The wearer swings a prosthetic thumb by hand between fixed positions. A spring-loaded plunger in the palm must hold each one. Measure from the face of the post that houses it.

- Housing: a 6.1 mm bore, 7.8 mm deep, followed by a 3.1 mm hole that comes out 10 mm below the face. Nothing may stick out there.
- Spring: a stack of disc springs, 6 mm outside and 3.2 mm inside, standing on the bore's floor. It is 5.2 mm long with the plunger seated and needs guiding from within. It presses with 87 N, rising to 120 N as the plunger retracts.
- Opposite: a hardened plate 0.1 mm beyond the face, with 90° seats 2 mm across and 0.5 mm deep, on a 7.5 mm radius about the swing axis.
- The thumb must stay put against 0.53 N m.

Expect many changes of position a day over years. The yearly need is 100.

Holding torque comes from the flank angle. A 90° cone has 45° flanks, so before friction 87 N at 7.5 mm radius holds 87 × 0.0075 = 0.65 N m, above the 0.53 N m asked. The wearer can still push past it.

The plunger is turned in 420 stainless and hardened, because the small cone rubs on a hardened plate at every change. Stem and head come from one chucking, the cone from a second.

The head is 6 mm across and 2.5 mm high, which guides it in the 6.1 mm bore and covers the spring. The cone stands 0.7 mm above it and ends in a 1 mm flat, so it fills the seat's 0.5 mm depth while the head stays clear of the plate.

A 3 mm stem runs through the disc springs and on into the small hole, which keeps the stack straight. It is 6.7 mm long. Seated, it ends 0.7 mm short of the hole's exit, and after climbing the 0.5 mm out of a seat it is still inside.

CAD program (CadQuery, mm):

```python
"""Detent plunger. A hardened cone of 90 degrees; the stem guides the disc springs.

z points toward the plate, from the underside of the head: with the plunger seated, that lies 2.6 mm inside the post's face.
"""

import cadquery as cq

FLANGE_FRONT = 10
TOWER = (FLANGE_FRONT, 20)
DETENT_SEAT = 2
DETENT_LIFT = 0.5
DETENT_DEPTH = 7.8
PLUNGER_D, PLUNGER_HEAD, STEM_D, STEM_LENGTH = 6, 2.5, 3, 6.7
DISC_STACK = 5.2

DETENT_FACE = TOWER[1] + 0.1
DETENT_FLOOR = TOWER[1] - DETENT_DEPTH
PLUNGER_X = DETENT_FLOOR + DISC_STACK
PLUNGER_NOSE, PLUNGER_TIP = DETENT_FACE + DETENT_LIFT - PLUNGER_X, DETENT_SEAT - 2 * DETENT_LIFT

r, stem, tip = PLUNGER_D / 2, STEM_D / 2, PLUNGER_TIP / 2

result = (
    cq.Workplane("XZ")
    .polyline([
        (0, -STEM_LENGTH),
        (stem - 0.3, -STEM_LENGTH),
        (stem, 0.3 - STEM_LENGTH),
        (stem, 0),
        (r, 0),
        (r, PLUNGER_HEAD),
        (tip + PLUNGER_NOSE - PLUNGER_HEAD, PLUNGER_HEAD),
        (tip, PLUNGER_NOSE),
        (0, PLUNGER_NOSE),
    ])
    .close()
    .revolve(360, (0, 0, 0), (0, 1, 0))
)
```
